Five circuit boards in the nose of an unmanned helicopter need a common base that carries them and brings their cables in. Two boards measure 190 × 110 mm and three 110 × 76. All have M4 screw holes 7 mm in from their edges at the corners, and the larger ones a fifth, 8 mm from the centre along the length. With plugs and fuses they need some 80 mm of height.

The base stands on four rubber mounts with M6 threads, 172 mm to each side of its middle and 70 mm fore and aft. The shelf below is 470 mm wide, and battery lugs begin 142 mm aft of the middle. Six cable bundles, up to 42 mm thick, arrive from left and right, three a side. A separate lid will close the top and both ends. The rotors shake everything at 26 Hz. Quantity: 30 a year.

A hat section bent from one 2.28 mm sheet of 5052 makes floor, two walls and two lips with four bends. At 30 a year a laser and a press brake are all it needs, and it weighs about 0.9 kg.

The floor is 420 × 250 mm. The two large boards lie side by side in one row and the three small ones in another, with 39 mm between the rows for cables. Twenty-two clinched standoffs carry them; the fifth one under each large board takes the push when a fuse goes in. The mount screws lie under the boards, so the tray is screwed down first.

The walls bring the tray to 95 mm high. Each has three 50 mm holes for grommets with a 42 mm bore, so no cable rubs on a cut edge. The ends stay open, which gives access to the plugs until the lid is on. The lips turn outward by 24 mm, stiffen the walls and hold four clinch nuts for the lid.

CAD program (CadQuery, mm):

```python
"""Avionics tray."""

import cadquery as cq

CLEAR = {3: 3.4, 4: 4.5, 5: 5.5, 6: 6.6, 8: 9, 10: 11, 12: 13.5, 14: 15.5, 16: 17.5}
SHEET, SHEET_BEND = 2.28, 3  # 5052 sheet and its inside radius
AVIONICS_MOUNTS = (172, 70)
TRAY_HALF, TRAY_LONG, TRAY_HIGH, TRAY_LIP, LID_SCREWS = 210, 250, 95, 24, (225, 95)
GROMMET_D = 50
GROMMET_Y = (-70, 0, 70)
GROMMET_Z = 50
POWER_BOARD, POWER_AT, FLIGHT_BOARD, FLIGHT_AT, BOARD_EDGE = (190, 110), (100, 60), (110, 76), (130, -72), 7
POWER_POST = (8, 0)  # bears the push on the fuses


def corners(x, y):
    return [(x, y), (-x, y), (-x, -y), (x, -y)]


def hat(half, high, toe):
    """One side of a hat section that stands on y = 0. The tray turns it over."""
    return [(-toe, 0), (-half, 0), (-half, high), (half, high), (half, 0), (toe, 0)]


CLINCH = {4: (5.4, 7.9, 2), 6: (8.7, 11, 4)}  # shank, body, height
BOARDS = [("Power board", POWER_BOARD, side * POWER_AT[0], POWER_AT[1]) for side in (1, -1)] + [("Flight computer", FLIGHT_BOARD, k * FLIGHT_AT[0], FLIGHT_AT[1]) for k in (1, 0, -1)]


def board_holes(size):
    return corners(size[0] / 2 - BOARD_EDGE, size[1] / 2 - BOARD_EDGE) + [POWER_POST] * (size == POWER_BOARD)


STANDOFF_SPOTS = [(x + u, y + v) for _, size, x, y in BOARDS for u, v in board_holes(size)]
TRAY_HOLES = [(CLEAR[6], corners(*AVIONICS_MOUNTS)), (7.1, STANDOFF_SPOTS)]
TRAY_DEEP, TRAY_TOE = TRAY_HIGH - SHEET, TRAY_HALF + TRAY_LIP
TRAY_OUTER = [(x, TRAY_DEEP - y) for x, y in hat(TRAY_HALF, TRAY_DEEP, TRAY_TOE)]
TRAY_INNER = [(x, TRAY_HIGH - y) for x, y in hat(TRAY_HALF - SHEET, TRAY_DEEP, TRAY_TOE)]


def at_bend(edge):
    return abs(edge.Center().x) < TRAY_HALF + 1


def outside_bend(edge):
    """The outside of a bend lies on the very bottom or top of the tray."""
    z = edge.Center().z
    return at_bend(edge) and (z < SHEET / 2 or z > TRAY_HIGH - SHEET / 2)


def inside_bend(edge):
    return at_bend(edge) and not outside_bend(edge)


def make_tray():
    tray = (
        cq.Workplane("XZ")
        .polyline(TRAY_OUTER + TRAY_INNER[::-1])
        .close()
        .extrude(TRAY_LONG / 2, both=True)
    )
    tray = tray.edges("|Y").filter(inside_bend).fillet(SHEET_BEND)
    tray = tray.edges("|Y").filter(outside_bend).fillet(SHEET_BEND + SHEET)

    floor = cq.Workplane("XY", origin=(0, 0, SHEET))
    for d, points in TRAY_HOLES:
        tray = tray.copyWorkplane(floor).pushPoints(points).hole(d, SHEET)

    lips = cq.Workplane("XY", origin=(0, 0, TRAY_HIGH))
    tray = tray.copyWorkplane(lips).pushPoints(corners(*LID_SCREWS)).hole(CLINCH[4][0], SHEET)

    grommets = (
        cq.Workplane("YZ")
        .pushPoints([(y, GROMMET_Z) for y in GROMMET_Y])
        .circle(GROMMET_D / 2)
        .extrude(TRAY_HALF + 1, both=True)
    )
    return tray.cut(grommets)


result = make_tray()
```
